A 600 mm square cabinet of 1.5 mm steel sheet needs a raised rim round its front opening, on which the door's foam gasket closes and which keeps water out. The left and right rims exist: they stand 15.3 mm out from the cabinet's front face, with their inner faces 528 mm apart. This part completes the rim along the top, and a second one does so along the bottom. It fills the gap in the front face between the side returns, 534 mm wide, and reaches to the inside of the outer wall. The rim's outer face must lie 17 mm in from the outside of that wall. The door's inner face shuts 19.5 mm in front of the cabinet, and its gasket is 8 mm wide and 6 thick. Two cabinets a robot and 20 robots a year make 80 parts.

The side walls already turn in and out again to form their rims. Top and bottom get a separate strip, which is simple to bend and closes the corners once it is welded in.

It is 1.5 mm DC01, like the cabinet, so the weld joins equal sheets. The section is an L: a 14 mm flat that lies flush in the front face, a bend of 1.5 mm inside radius, and an upright 13.8 mm flange. Water that runs in behind the door's lip comes down the flat and is stopped by the upright. The rim's top is 4.2 mm from the door, which squeezes the 6 mm gasket by 30%. The upright is 527.6 mm long and the flat 533.6, so each end has 0.2 mm of play before welding. Beside the bend the corners don't close by themselves: the side rims end level with the outer face of this one, and the flat begins 1.5 mm further out, which leaves an opening of 3.2 x 1.5 mm into the cabinet at each end. Both openings are therefore filled with weld when the part is welded in, or the water that the upright stops would run in there. They are no wider than the sheet is thick, so the weld bridges them without a patch. The note in the model below asks for this, and the drawing must ask for it too.

The part in build123d (millimetres):

```python
"""Side gutter. It closes the rim along the top or the bottom of the opening, and is welded tight to wall and returns.
The opening of 3.2 x 1.5 that stays beside the bend at each end, next to the side rim, is filled with weld.

Drawn in its place at the top: the origin is the middle of the cabinet's back, y is up, and z points at the door.
The cabinet's front face is z = 189, and the outside of its top wall y = 300."""

import math
from build123d import *

SHEET, BEND_R, CORNER_GAP = 1.5, 1.5, 0.2
CABINET = {"side": 600, "rear": 760}
CABINET_DEPTH, CABINET_RETURN, DOOR_LIP, DOOR_GAP = 210, 36, 18, 3
RIM_IN, RIM_HEIGHT = 17, 15.3  # a rim stands round the opening, inside the door's lip: from top and bottom, over the body


def on_z(z, way=1):
    """The plane at z with the coordinates (x, y); turned round, (x, -y)."""
    return Plane((0, 0, z), (1, 0, 0), (0, 0, way))


def rounded(u0, u1, v0, v1, r=0):
    return [(u0, v0, r), (u1, v0, r), (u1, v1, r), (u0, v1, r)]


def outline(plane, corners):
    """A polygon; a corner (u, v, r) is rounded."""
    with BuildSketch(plane) as sketch:
        Polygon(*[tuple(c[:2]) for c in corners], align=None)
        for u, v, r in [c for c in corners if len(c) == 3 and c[2]]:
            fillet(sketch.vertices().sort_by_distance((u, v, 0))[0], r)
    return sketch.sketch


def prism(plane, corners, depth, mode=Mode.ADD):
    extrude(outline(plane, corners), abs(depth), dir=plane.z_dir * math.copysign(1, depth), mode=mode)


def bend_axis(plane, a, b, angle, t, r):
    start, along = plane.from_local_coords(a), (plane.from_local_coords(b) - plane.from_local_coords(a)).normalized()
    return Axis(start + plane.z_dir * (t + r), -along) if angle > 0 else Axis(start - plane.z_dir * r, along)


def beyond(plane, a, b, angle, t, r):
    """The plane of the flat beyond a bend: its origin in the middle of the bend's end, v away from it."""
    start, end = plane.from_local_coords(a), plane.from_local_coords(b)
    axis = bend_axis(plane, a, b, angle, t, r)
    turn = Pos(axis.position) * Location((0, 0, 0), axis.direction, abs(angle)) * Pos(-axis.position)
    return Plane(turn * Plane((start + end) / 2, start - end, plane.z_dir).location)


def fold(plane, a, b, angle, t=SHEET, r=BEND_R):
    """Bends a sheet that lies on the plane, left of the edge a to b, up or down."""
    start, end, rise = plane.from_local_coords(a), plane.from_local_coords(b), plane.z_dir * t
    revolve(Face(Wire.make_polygon([start, end, end + rise, start + rise])), bend_axis(plane, a, b, angle, t, r), abs(angle))
    return beyond(plane, a, b, angle, t, r)


def flange(plane, a, b, angle, length, t=SHEET, r=BEND_R, wider=0):
    flat = fold(plane, a, b, angle, t, r)
    half = math.dist(a, b) / 2 + wider
    prism(flat, rounded(-half, half, 0, length), t)
    return flat


BODY_DEPTH = CABINET_DEPTH - DOOR_LIP - DOOR_GAP
kind = "side"

wall, edge, ledge = CABINET[kind] / 2 - SHEET, SHEET + BEND_R, on_z(BODY_DEPTH - SHEET)
half, inner = CABINET[kind] / 2 - CABINET_RETURN - CORNER_GAP, CABINET[kind] / 2 - RIM_IN + BEND_R
with BuildPart() as gutter:
    prism(ledge, rounded(-half - edge, half + edge, inner, wall), SHEET)
    flange(ledge, (-half, inner), (half, inner), 90, RIM_HEIGHT - BEND_R)

result = gutter.part
```
